- Cross member under a conveyor trough. It stiffens the floor and gives a flat sole on which the casing can be set down on packing.
- Trough: 780 mm wide over its walls, with a flat 6 mm floor; the underside is the datum.
- Centre lines: 2,250, 2,630 and 4,530 mm from the trough's inner end. The floor starts to curve upward at 4,580 mm.
- The sole lies 80 mm under the datum, level with the bottom of a coolant tank beside the trough.
- Worst load: the casing, 1,230 kg empty, is set down with nearly all its weight on one member, packed only at its middle: 1,230 x 9.81 = 12.1 kN, entering through the two side walls.
- Outside the trough, but splashed with coolant.
- 180 a year.

Depth is fixed at 80 mm by the tank's bottom, so the member only needs a section that is stiff at that depth and closes against the floor. A U with its open side up does this: its two edges are welded to the floor, and its web is the sole.

It is laser-cut from 6 mm S235 and folded twice, then painted. The width of 100 mm puts the rear edge of the last member exactly where the floor begins to curve, so both edges still lie on flat plate.

Packed at its middle, it is bent by 12.1 kN x 0.78 m / 4 = 2.36 kN m. The U alone has a section modulus of about 18 cm3, which gives about 130 MPa, against a yield of 235 MPa; the floor welded on top lowers that.

The top edges are 780 mm long and reach under both walls, where the load comes down. The sole is 840 mm long, with 30 mm bevels between the two.

The part in CadQuery (millimetres):

```python
"""Cross channel."""

import cadquery as cq

HALF = 390
CHANNEL_L = 840
CHANNEL_W = 100
CHANNEL_H = 80
SUPPORT_T = 6
BEND_R = 8

inside = (
    cq.Workplane("XY", origin=(0, 0, SUPPORT_T - CHANNEL_H))
    .box(CHANNEL_L, CHANNEL_W - 2 * SUPPORT_T, CHANNEL_H - SUPPORT_T, centered=(True, True, False))
    .edges("|X and <Z")
    .fillet(BEND_R)
)

channel = (
    cq.Workplane("XY", origin=(0, 0, -CHANNEL_H))
    .box(CHANNEL_L, CHANNEL_W, CHANNEL_H, centered=(True, True, False))
    .edges("|X and <Z")
    .fillet(BEND_R + SUPPORT_T)
    .cut(inside)
    .edges("|Y and >Z")
    .chamfer(CHANNEL_L / 2 - HALF)
)

result = channel
```
